- Keeps the tip's cap on a reagent dispenser's spout while liquid is being delivered.
- Datum: the point on the spout's axis where it starts to bend down. Behind it the spout is a straight PP sleeve, 9 mm across, for 75 mm.
- At the sleeve, the hold is 54 mm behind the datum. It goes on over the spout's tip, stays put by itself, and can be pushed along by a finger.
- At the cap, the flange has a 1.2 mm web with a 1.5 mm hole. The web's near face is 25.0 mm ahead of the datum and 33.6 mm below it; the hole points forward and 70° down.
- Before the web is a 2.3 mm pocket, open to the flange's rim by a 1.6 mm slot. Behind it is a 2.8 mm recess.
- The cap weighs about 1 g and is drawn 8 mm along the hole's direction to come off.
- Splashes of water and ethanol, 15 to 40 °C.
- 10,000 a year.

Both ends hold by being stretched or squeezed into place, so the tether is moulded in TPE, a rubbery plastic.

The eye has an 8.7 mm bore on a 9 mm sleeve. That stretch of 0.3 / 8.7 = 3.4% holds it, yet lets it slide. A pip standing 2.7 mm above the eye gives the finger something to push.

At the other end a 2.6 mm knob is squeezed into the 2.3 mm pocket. A barb, also 2.6 mm across, is pushed through the 1.5 mm hole; its point is only 1.1 mm across, so it finds the hole easily. The 1.2 mm between knob and barb matches the web.

The 1.5 mm cord fits the slot. It is about 88 mm long on its curve, some 4 mm more than the straight distance. Drawing the cap off by 8 mm therefore straightens the cord and stretches it by only about 1%.

Cord, knob and eye share one middle plane, where the mould parts. A side pin forms the eye.

The part in FreeCAD (millimetres):

```python
"""Tether. A cord with an eye round the support sleeve at one end; at the other a knob and a barb hold the cap's flange between them.
Origin on the spout's axis, 169 mm behind the point where it starts to bend down; X points forward, Z up"""

from math import cos, degrees, radians, sin

import FreeCAD as App
import Part
from FreeCAD import Vector

SUPPORT_D = 9
BEND_X = 169
BEND_R = 28
BEND_ANGLE = 70
SUPPORT_END = 12
CAP_FLANGE_D = 17
EYE_X, EYE_D, EYE_W, EYE_TIGHT, TETHER_D, TETHER_DIP = 115, 13, 2.2, 0.3, 1.5, 11
KNOB_AT = 6.4
KNOB_D = 2.6
KNOB_H = 1.8
BARB_Z = 3
BEND_CENTRE = Vector(BEND_X, 0, -BEND_R)
BEND_OUT = Vector(sin(radians(BEND_ANGLE)), 0, cos(radians(BEND_ANGLE)))
BEND_END = BEND_CENTRE + BEND_OUT * BEND_R
TIP_WAY = Vector(cos(radians(BEND_ANGLE)), 0, -sin(radians(BEND_ANGLE)))
CAP_CENTRE = BEND_END + TIP_WAY * SUPPORT_END

# knob and barb, along the cap's axis
foot = CAP_CENTRE - BEND_OUT * KNOB_AT
knob = Part.makeCylinder(KNOB_D / 2, KNOB_H, foot, TIP_WAY)
stem = Part.makeCylinder(TETHER_D / 2, BARB_Z - KNOB_H, foot + TIP_WAY * KNOB_H, TIP_WAY)
barb = Part.makeCylinder(KNOB_D / 2, 0.3, foot + TIP_WAY * BARB_Z, TIP_WAY)
barb_tip = Part.makeCone(KNOB_D / 2, TETHER_D / 2 - 0.2, 0.9, foot + TIP_WAY * (BARB_Z + 0.3), TIP_WAY)

# cord: a straight tail out of the knob, then a tangent arc up to the eye
tail_start = foot + TIP_WAY * (KNOB_H / 2)
tail_way = Vector(-cos(radians(TETHER_DIP)), 0, -sin(radians(TETHER_DIP)))
tail_length = CAP_FLANGE_D / 2 - KNOB_AT
tail_end = tail_start + tail_way * tail_length
tail = Part.makeCylinder(TETHER_D / 2, tail_length, tail_start, tail_way)

chord = Vector(EYE_X, 0, 1 - EYE_D / 2) - tail_end
to_centre = Vector(0, 1, 0).cross(tail_way)
arc_r = chord.dot(chord) / (2 * chord.dot(to_centre))
arc_angle = 2 * degrees(tail_way.getAngle(chord))
section = Part.Face(Part.Wire(Part.makeCircle(TETHER_D / 2, tail_end, tail_way)))
cord = section.revolve(tail_end + to_centre * arc_r, Vector(0, 1, 0), arc_angle)

# eye, with all its rims rounded
eye_start = Vector(EYE_X - EYE_W / 2, 0, 0)
eye = Part.makeCylinder(EYE_D / 2, EYE_W, eye_start, Vector(1, 0, 0))
eye = eye.cut(Part.makeCylinder((SUPPORT_D - EYE_TIGHT) / 2, EYE_W, eye_start, Vector(1, 0, 0)))
eye = eye.makeFillet(0.6, [e for e in eye.Edges if isinstance(e.Curve, Part.Circle)])

# pip to push the eye along by
pip = Part.makeCylinder(0.9, 3.5, Vector(EYE_X, 0, EYE_D / 2 - 0.8))

result = knob.multiFuse([stem, barb, barb_tip, tail, cord, eye, pip]).removeSplitter()
Part.show(result)
```
